This sheet is stacked 33 mm long to form the stator of an eight-pole, 2,000 rpm servo motor, and the stack is also the motor's outer wall. The rotor is 98.6 mm across. Twelve coils, each of 47 turns of 1.32 mm wire on its own tooth, are laid by a 3 mm needle over 0.25 mm slot film. The brackets at both ends are a cross, 171.8 mm across flats with arms 105.4 mm wide, on a round of 86.5 mm radius. Four M6 screws pass on a 182 mm circle, the first at 30° from a flat's centre; two opposite ones wear locating sleeves of 9.97 mm. Some 198,000 sheets a year.

Eight poles at 2,000 rpm give 133 Hz, low enough for 0.5 mm M400-50A. At this number a progressive die is the obvious way to cut it.

The bore is 100 mm, 0.7 mm clear of the rotor. Slot mouths of 4 mm pass the needle with 0.5 mm a side. Teeth are 16 mm wide and the slots end at 74 mm radius, which leaves 11.9 mm of iron behind them at the flats. That is ample, since each side of the yoke carries about half a tooth's flux. A slot has about 365 mm² for 94 wires with 129 mm² of copper, so the needle keeps its lane. Slot bottoms have 2 mm corners.

All four screw holes are 10 mm, so any pair can take the sleeves. The thinnest strip outside them is 2.1 mm, about four sheet thicknesses. The outline follows the brackets.

The model, in build123d:

```python
"""Stator lamination."""

import math
from functools import cache
from build123d import *

def polar(radius, angle):
    return radius * math.cos(math.radians(angle)), radius * math.sin(math.radians(angle))


def circle_of(pcd, first, count):
    return [polar(pcd / 2, first + k * 360 / count) for k in range(count)]


FLAT, LOBE, ROUND = 87, 53.8, 87.6  # half across flats, half a flat's width, radius in the corner recesses
LOBE_R, RECESS_R = 3.5, 2
STACK_INSET = 1.1
CORE_LOBE_R = 4.5
TIE_PCD, TIE_ANGLE = 182, 30
TIES = circle_of(TIE_PCD, TIE_ANGLE, 4)
TIE_D = 10
SHEET_T = 0.5
SLOTS, STATOR_BORE, TOOTH_W, SLOT_MOUTH, SLOT_TOP, SLOT_BOTTOM, SLOT_R = 12, 100, 16, 4, 53, 74, 2
HALF_PITCH = 180 / SLOTS


@cache
def body_outline(inset, boss=0):
    """The body's section: a cross on a round. A boss would cut each arm short at its tie screw; this sheet has none."""
    flat, lobe, radius = FLAT - inset, LOBE - inset, ROUND - inset
    short = lobe - TIES[0][1] + boss if boss else 0
    with BuildSketch() as sketch:
        Circle(radius)
        Rectangle(2 * flat, 2 * flat, mode=Mode.INTERSECT)
        with PolarLocations(0, 4):
            with Locations((0, -lobe)):
                Rectangle(flat, 2 * lobe - short, align=Align.MIN)
        fillet([v for v in sketch.vertices() if Vector(v).length > radius + 1], CORE_LOBE_R if boss else LOBE_R)
        fillet([v for v in sketch.vertices() if abs(Vector(v).length - radius) < 0.01], RECESS_R)
    return sketch.sketch


def slot_flank(u):
    """Half a slot's width at the distance u from the axis."""
    return u * math.tan(math.radians(HALF_PITCH)) - TOOTH_W / 2 / math.cos(math.radians(HALF_PITCH))


@cache
def slot_outline():
    side = [(STATOR_BORE / 2 - 2, SLOT_MOUTH / 2), (SLOT_TOP, SLOT_MOUTH / 2), (SLOT_TOP, slot_flank(SLOT_TOP)), (SLOT_BOTTOM, slot_flank(SLOT_BOTTOM))]
    with BuildSketch() as sketch:
        Polygon(*[(u, -v) for u, v in side], *side[::-1], align=None)
        fillet(sketch.vertices().group_by(Axis.X)[-1], SLOT_R)
        fillet([v for v in sketch.vertices() if v.X < SLOT_TOP + 0.1], 0.5)
    return sketch.sketch


with BuildPart() as sheet:
    with BuildSketch():
        add(body_outline(STACK_INSET))
        Circle(STATOR_BORE / 2, mode=Mode.SUBTRACT)
        with PolarLocations(0, SLOTS):
            add(slot_outline(), mode=Mode.SUBTRACT)
        with Locations(*TIES):
            Circle(TIE_D / 2, mode=Mode.SUBTRACT)
    extrude(amount=SHEET_T)

result = sheet.part
```
